This part carries a robot's overhung wheel. Datum: the axle line, z = 0 on the outer face of an upright bracket, z outward, y up.

- Bracket: a 50 mm bore, of which the outer 6 mm of depth are free; 6.6 mm holes at (±37; ±29), whose M6 screws stand out 10 mm
- Bearings 17 x 40 x 12, centred at z = 11 and 59; circlip DIN 472 for 40 mm outside them
- Shaft seal 25 x 40 x 7, running on a sleeve from z = 65 to 81, where the turning hub begins
- A body cover with an opening 96 x 78, corners 13, its outer face at z = 19.5; foam seals against your part there
- Mudguard stay on top, y = 38, with M5 screws at x = ±16, z = 50
- An M4 x 6 blanking screw in each side, x = ±47, at y = 22, z = 27

A kerb puts 520 N on the wheel at z = 112.5. Spray everywhere. Twenty a year.

Both bearings have to lie on one line with the bracket's bore, so I mill the housing from a solid block of 6061-T6. The 40 mm bore runs from the outer end to a shoulder at z = 5, made by a 34 mm hole. That shoulder holds the inboard bearing, and the circlip groove at z = 65.2 the outboard one. The kerb load gives 520 x 101.5/48 = 1,100 N at the outboard seat.

A spigot of 49.96 mm, 4 mm long, centres the housing in the bracket; the four M6 threads only clamp.

Outside it measures 94 x 76 with 12 mm corners, 1 mm clear of the cover all round and smooth for the foam. At 75 mm long it takes the seal flush and stays 6 mm from the hub. The flat top is the stay's seat, with two M5 threads. A 0.8 mm chamfer leads the seal in, and the outer edge has a 3 mm bevel. Each side has a blind M4 hole.

CAD program (CadQuery, mm):

```python
"""Axle housing. Its seat on the bracket lies on z = 0; y points up in the robot."""

import cadquery as cq

SIDES = (1, -1)


def grid(x, y, dx, dy):
    return [(x + i * dx / 2, y + j * dy / 2) for i in SIDES for j in SIDES]


PITCH = {3: 0.5, 4: 0.7, 5: 0.8, 6: 1, 8: 1.25, 12: 1.75}
END_THREAD = 12
SHORT_THREAD = 10
EDGE = 0.5
HALF = 185
PROFILE = 20
INNER = HALF - PROFILE
TYRE_D = 316
AXLE_Z = TYRE_D / 2
STAY_PITCH = 32
STAY_FOOT_X = 215
HOUSING_W, HOUSING_H, HOUSING_R, HOUSING_END, HOUSING_BEVEL, PLUG_X, PLUG_Z = 94, 76, 12, 240, 3, 192, 180
HOUSING_BOLTS, SPIGOT_D, SPIGOT_PLAY, SPIGOT_L, LIP_D = grid(0, 0, 74, 58), 50, 0.04, 4, 34
BEARING_D = 40
BEARING_XS = (170, 218)
CIRCLIP_X, CIRCLIP_GROOVE_D, CIRCLIP_GROOVE_W = 230.2, 42.5, 1.85  # DIN 472
SEAL_LEAD = 0.8


def drill_depth(d, depth):
    return depth + 3 * PITCH[d]


def tapped(d, depth, mouths):
    """Blind threads, drilled three pitches deeper."""
    thread = mouths.circle(d / 2).extrude(depth)
    drill = mouths.circle((d - PITCH[d]) / 2).extrude(drill_depth(d, depth))
    return thread.union(drill)


PLUG_HOLE = (PLUG_Z - AXLE_Z, PLUG_X - INNER)
STAY_BOLTS = [(side * STAY_PITCH / 2, STAY_FOOT_X - INNER) for side in SIDES]

end, seat, groove = HOUSING_END - INNER, BEARING_XS[0] - INNER, CIRCLIP_X - INNER

spigot = (
    cq.Workplane("XY")
    .circle((SPIGOT_D - SPIGOT_PLAY) / 2)
    .extrude(-SPIGOT_L)
    .faces("<Z")
    .edges()
    .chamfer(EDGE)
)
circlip_groove = (
    cq.Workplane("XY", origin=(0, 0, groove))
    .circle(CIRCLIP_GROOVE_D / 2)
    .extrude(CIRCLIP_GROOVE_W)
)

# Each workplane's normal points into the housing.
housing_threads = tapped(6, END_THREAD, cq.Workplane("XY").pushPoints(HOUSING_BOLTS))
stay_threads = tapped(
    5, SHORT_THREAD, cq.Workplane("XZ", origin=(0, HOUSING_H / 2, 0)).pushPoints(STAY_BOLTS)
)
plug_thread = tapped(
    4, SHORT_THREAD, cq.Workplane("YZ", origin=(-HOUSING_W / 2, 0, 0)).pushPoints([PLUG_HOLE])
)

result = (
    cq.Workplane("XY")
    .rect(HOUSING_W, HOUSING_H)
    .extrude(end)
    .edges("|Z")
    .fillet(HOUSING_R)
    .faces(">Z")
    .edges()
    .chamfer(HOUSING_BEVEL)
    .union(spigot)
    .faces(">Z")
    .workplane(origin=(0, 0, end))
    .hole(BEARING_D, end - seat)
    .faces(">Z")
    .edges(cq.selectors.RadiusNthSelector(-1))
    .chamfer(SEAL_LEAD)
    .faces("<Z")
    .workplane(origin=(0, 0, -SPIGOT_L))
    .hole(LIP_D, SPIGOT_L + seat)
    .cut(circlip_groove)
    .cut(housing_threads)
    .cut(stay_threads)
    .cut(plug_thread)
    .cut(plug_thread.mirror("YZ"))
)
```
